The base is the tray that a 17 kg laboratory instrument stands on. Millimetres: z from the table, x from the centre line, y rearwards.

- Cover: rim's lower edge z=53. Inside it is 584 wide, rear y=447, front bowed at R2183 to y=-15, corners R11 front, R9 rear. M4 screws at y=60 and 404, z=44, squarely enter lugs at x=±279 that lean out 2° upwards. The lugs' brackets stand on the base at z=56.
- Chassis: underside z=22.5, x=±248; fixed at (-242,150) (-225,330) (118,28) (236,132) (-60,424) (196,372).
- Six feet, Ø20x7, with 4.2 tapping screws: x=±208, y=60/225/385.
- Front insert: stands at z=64, fixed at (-164,2) and (-142,1).
- Drain tube, Ø8, at (-116,120), ending at z=6.

Cooling air for a 64 m³/h fan enters from below. Mains parts sit inside; ethanol may drip outside. Yearly need: 1,200.

A large tray with fourteen bosses, 1,200 times a year, suits injection moulding. Mains parts inside call for flame-retardant ABS V0.

Floor and walls are 3 mm. The walls lean out 2°, which is both the draft and the face the lugs need. A 3 mm ledge runs out at the top to 583 mm wide, 0.5 mm inside the cover on each side, and its top at z=56 carries the brackets.

The chassis rests on twelve bosses, 8.5 mm at the top. Six take its screws in blind 2.8 mm holes, so the floor stays closed there. The other six stand over the feet and take their screws from below, so weight goes straight down.

Twenty-two air slots of 24 x 4 mm lie at x=248 to 272, just beyond the chassis's edge. The drain hole is 14 mm, clear of the tube. The four side holes lie across the mould's pull; drilling them in a jig afterwards saves slides.

The part in CadQuery (millimetres):

```python
"""Base."""

from math import cos, radians, sin, sqrt, tan
import cadquery as cq

WIDTH = 590
DEPTH = 450
WALL = 3
FRONT, BOW = -18, 20
CORNER_R = WALL / 2
FOOT_H, RIM_Z = 7, 53
BASE_W, BASE_Y, BASE_DRAFT = 562, (8, 441), 2
SIDE_SCREW_Y, SIDE_SCREW_Z = (60, 404), 44  # in the base's sides, under the cover's overhang
FEET = [(x, y) for x in (-208, 208) for y in (60, 225, 385)]  # their bosses carry the chassis
CELL_X = -154
INSERT_Y = -10.5
INSERT_TURN = -4
SHELF_Z, SHELF_SCREWS = 64, [(-11, 12), (11, 12)]
SHEET = 1.5
CHASSIS_Z = 24
CHASSIS_SCREWS = [(-242, 150), (-225, 330), (118, 28), (236, 132), (-60, 424), (196, 372)]
DRAIN = (38, 120)
DRAIN_D = 8


def disc(d, z0, z1, points):
    return cq.Workplane("XY", origin=(0, 0, z0)).pushPoints(points).circle(d / 2).extrude(z1 - z0)


def boss(d, z0, z1, points, draft=0.5):
    """A drafted round, d across at z0."""
    height = abs(z1 - z0)
    cone = cq.Solid.makeCone(
        d / 2, d / 2 + height * tan(radians(draft)), height, cq.Vector(0, 0, 0), cq.Vector(0, 0, z1 - z0)
    )
    return cq.Workplane("XY", origin=(0, 0, z0)).pushPoints(points).eachpoint(lambda loc: cone.moved(loc), True)


INSERT = cq.Location(cq.Vector(CELL_X, INSERT_Y, 0), cq.Vector(0, 0, 1), INSERT_TURN)
SIDE_X = BASE_W / 2 - WALL + (SIDE_SCREW_Z - FOOT_H - WALL) * tan(radians(BASE_DRAFT))


def flange(w):
    """A plate with the cover's outline at its rim, w inside the skin."""
    radius = (WIDTH ** 2 / 4 + BOW ** 2) / (2 * BOW)
    x, back = WIDTH / 2 - w, DEPTH - w
    front = FRONT + radius - sqrt((radius - w) ** 2 - x ** 2)
    return (
        cq.Workplane("XY", origin=(0, 0, RIM_Z))
        .moveTo(-x, back)
        .lineTo(-x, front)
        .threePointArc((0, FRONT + w), (x, front))
        .lineTo(x, back)
        .close()
        .extrude(WALL)
        .edges("|Z").edges("<Y").fillet(14 - w)
        .edges("|Z").edges(">Y").fillet(12 - w)
    )


def tub(w, top=RIM_Z + WALL):
    """The base's tray as a solid, w inside its outer face."""
    width, depth = BASE_W - 2 * w, BASE_Y[1] - BASE_Y[0] - 2 * w
    height = top - FOOT_H - w
    more = height * tan(radians(BASE_DRAFT))
    floor = cq.Sketch().rect(width, depth).vertices().fillet(12 - w)
    mouth = cq.Sketch().rect(width + 2 * more, depth + 2 * more).vertices().fillet(12 - w + more)
    return (
        cq.Workplane("XY", origin=(0, sum(BASE_Y) / 2, FOOT_H + w))
        .placeSketch(floor, mouth.moved(cq.Location(cq.Vector(0, 0, height))))
        .loft(ruled=True)
        .faces("<Z").edges().fillet(4.5 - w)
    )


def base_moulding():
    # the corner between the tray and the underside of its flange
    corner = cq.selectors.BoxSelector((-286, 0, RIM_Z - 1), (286, 445, RIM_Z + 1), boundingbox=True)
    base = tub(0).union(flange(WALL + 0.5)).edges(corner).fillet(CORNER_R).cut(tub(WALL))
    mouth = base.faces(">Z").val().innerWires()[0]
    base = base.newObject(mouth.Edges()).fillet(CORNER_R + WALL)

    shelf = [(INSERT * cq.Location(cq.Vector(x, y, 0))).toTuple()[0][:2] for x, y in SHELF_SCREWS]
    inlet = (  # air inlet
        cq.Workplane("XY", origin=(260, 170, FOOT_H))
        .rarray(1, 9, 1, 22)
        .slot2D(24, 4)
        .extrude(WALL)
    )
    return (
        base
        .cut(disc(DRAIN_D + 6, FOOT_H, FOOT_H + WALL, [(CELL_X + DRAIN[0], DRAIN[1])]))
        .union(boss(8.5, CHASSIS_Z - SHEET, FOOT_H + 1, CHASSIS_SCREWS + FEET, 1))
        .cut(boss(2.8, CHASSIS_Z, FOOT_H + WALL, CHASSIS_SCREWS, -0.5))
        .cut(boss(3.2, FOOT_H, CHASSIS_Z, FEET, 0.5))
        .union(boss(7, SHELF_Z, RIM_Z + 1, shelf, 1))
        .cut(disc(2.8, RIM_Z + WALL, SHELF_Z, shelf))
        .cut(inlet)
    )


def side_holes(s):
    """The screw holes in one side, square to its drafted wall."""
    normal = (s * cos(radians(BASE_DRAFT)), 0, -sin(radians(BASE_DRAFT)))
    return (
        cq.Workplane(cq.Plane((s * SIDE_X, 0, SIDE_SCREW_Z), (0, 1, 0), normal))
        .workplane(offset=WALL + 1)
        .pushPoints([(y, 0) for y in SIDE_SCREW_Y])
        .circle(4.5 / 2)
        .extrude(-2 * WALL)
    )


result = base_moulding().cut(side_holes(-1)).cut(side_holes(1))
```
